- Drives the hollow input of a robot's base reducer. Heights are from the input's flange face.
- Input: 76 mm spigot, 3 mm high; six M5 threads on a 104 mm circle.
- A pinion with 29 teeth, module 2, runs 124 mm off the axis; its teeth reach from −4 to 20 mm.
- A ball bearing, 85 × 110 × 13 mm, carries the gear from 21 to 34 mm.
- A fixed 60 mm tube passes through the middle.
- Room: 208 mm across beside the teeth.
- 80 N m peak at 900 rpm, both ways, with little play. It runs in grease.
- 400 a year.

A centre distance of 124 mm at module 2 means 124 teeth in all, so this gear has 95. Its 194 mm outside diameter leaves 7 mm to the wall.

The teeth are 18 mm wide. The tooth force is 80/0.095 = 840 N, and with a form factor of 0.45 the root sees 840/(18 × 2 × 0.45) = 52 MPa. I choose 16MnCr5, hobbed and case-hardened, for flank wear under constant reversing. Bore, bearing seat and tooth flanks are ground after hardening, so the teeth run true to the reducer.

The 76 mm bore centres on the spigot and clears the tube by 8 mm. A 91 mm shoulder supports only the bearing's inner ring. The screw heads are sunk 7 mm, which leaves 11 mm of steel under them.

CAD program (FreeCAD, mm):

```python
"""Centre gear. The input's flange face, height 0 in the brief, lies at Z = 252; Z points toward the bearing."""

import math
import FreeCAD as App
import Part
from FreeCAD import Vector

SNUG = 0.015  # on a shaft for a pressed ring, m5
CLEAR = {3: 3.4, 4: 4.5, 5: 5.5, 6: 6.6, 8: 9, 10: 11, 12: 13.5}


def polar(r, angle):
    return (r * math.cos(math.radians(angle)), r * math.sin(math.radians(angle)))


def ring(pcd, count, start=0):
    return [polar(pcd / 2, start + 360 * k / count) for k in range(count)]


class J1_GEARS:
    module = 2
    wheel = 95
    backlash = 0.16
    low = 252
    high = 270
    bearing = 273


BEARING_6817 = (85, 110, 13)
GEAR_HOLES = ring(104, 6)
GEAR_BORE, GEAR_SEAT, GEAR_TOP = 76, BEARING_6817[0] + SNUG, J1_GEARS.bearing + BEARING_6817[2]
WHEEL_R = J1_GEARS.module * (J1_GEARS.wheel / 2 + 1)
WHEEL_TURNED = [(GEAR_BORE / 2, J1_GEARS.low, -0.5), (WHEEL_R, J1_GEARS.low, -0.5), (WHEEL_R, J1_GEARS.high, -0.5), (45.5, J1_GEARS.high), (45.5, J1_GEARS.bearing),
                (GEAR_SEAT / 2, J1_GEARS.bearing), (GEAR_SEAT / 2, GEAR_TOP, -0.8), (GEAR_BORE / 2, GEAR_TOP, -0.5)]


def spin(profile):
    """Revolves a half section of (radius, level) about Z; a negative third number chamfers the corner."""
    # drawn on -x, where the seam falls in a tooth gap
    places = [Vector(-corner[0], 0, corner[1]) for corner in profile]
    points = []
    for k, corner in enumerate(profile):
        p = places[k]
        if len(corner) > 2:
            for other in (places[k - 1], places[(k + 1) % len(places)]):
                points.append(p + (other - p).normalize() * -corner[2])
        else:
            points.append(p)
    face = Part.Face(Part.makePolygon(points + points[:1]))
    return face.revolve(Vector(0, 0, 0), Vector(0, 0, 1), 360)


def screw_holes(spots, size, low, high, sink):
    """Through holes with counterbores of (diameter, depth) from above."""
    tools = []
    for x, y in spots:
        drill = Part.makeCylinder(CLEAR[size] / 2, high - low + 2, Vector(x, y, low - 1))
        head = Part.makeCylinder(sink[0] / 2, sink[1] + 0.5, Vector(x, y, high - sink[1]))
        tools.append(drill.fuse(head))
    return tools


def half_gap(module, teeth, backlash, r):
    """Half the angle of the gap between two 20 degree involute teeth, at radius r."""
    pitch, involute = module * teeth / 2, lambda a: math.tan(a) - a
    base = pitch * math.cos(math.radians(20))
    return math.pi / 2 / teeth + backlash / 2 / pitch - involute(math.radians(20)) + involute(math.acos(min(base / r, 1)))


def gap_flank(module, teeth, backlash):
    """Radii and half angles up one flank, from the root to past the tip."""
    pitch = module * teeth / 2
    root = pitch - 1.25 * module
    start = max(pitch * math.cos(math.radians(20)), root + 0.2 * module)
    return [(r, half_gap(module, teeth, backlash, r)) for r in (root, *(start + (pitch + 1.2 * module - start) * k / 4 for k in range(5)))]


def spline(points):
    curve = Part.BSplineCurve()
    curve.interpolate(points)
    return curve.toShape()


def gap_face(right, left):
    return Part.Face(Part.Wire([Part.makeLine(left[0], right[0]), Part.makeLine(right[0], right[1]), spline(right[1:]), Part.makeLine(right[-1], left[-1]),
                                spline(left[:0:-1]), Part.makeLine(left[1], left[0])]))


def spur_teeth(teeth, start, end):
    """The gaps of a J1 gear, with a tooth on +x."""
    flank = gap_flank(J1_GEARS.module, teeth, J1_GEARS.backlash / 2)
    right, left = ([Vector(*polar(r, side * math.degrees(a)), start - 1) for r, a in flank] for side in (1, -1))
    gap = gap_face(right, left).extrude(Vector(0, 0, end - start + 2))
    return [gap.rotated(Vector(0, 0, 0), Vector(0, 0, 1), 360 * (k + 0.5) / teeth) for k in range(teeth)]


gear = spin(WHEEL_TURNED)
gear = gear.cut(screw_holes(GEAR_HOLES, 5, J1_GEARS.low, J1_GEARS.high, sink=(10, 7)))  # to the reducer's input
gear = gear.cut(spur_teeth(J1_GEARS.wheel, J1_GEARS.low, J1_GEARS.high))

result = gear
Part.show(result)
```
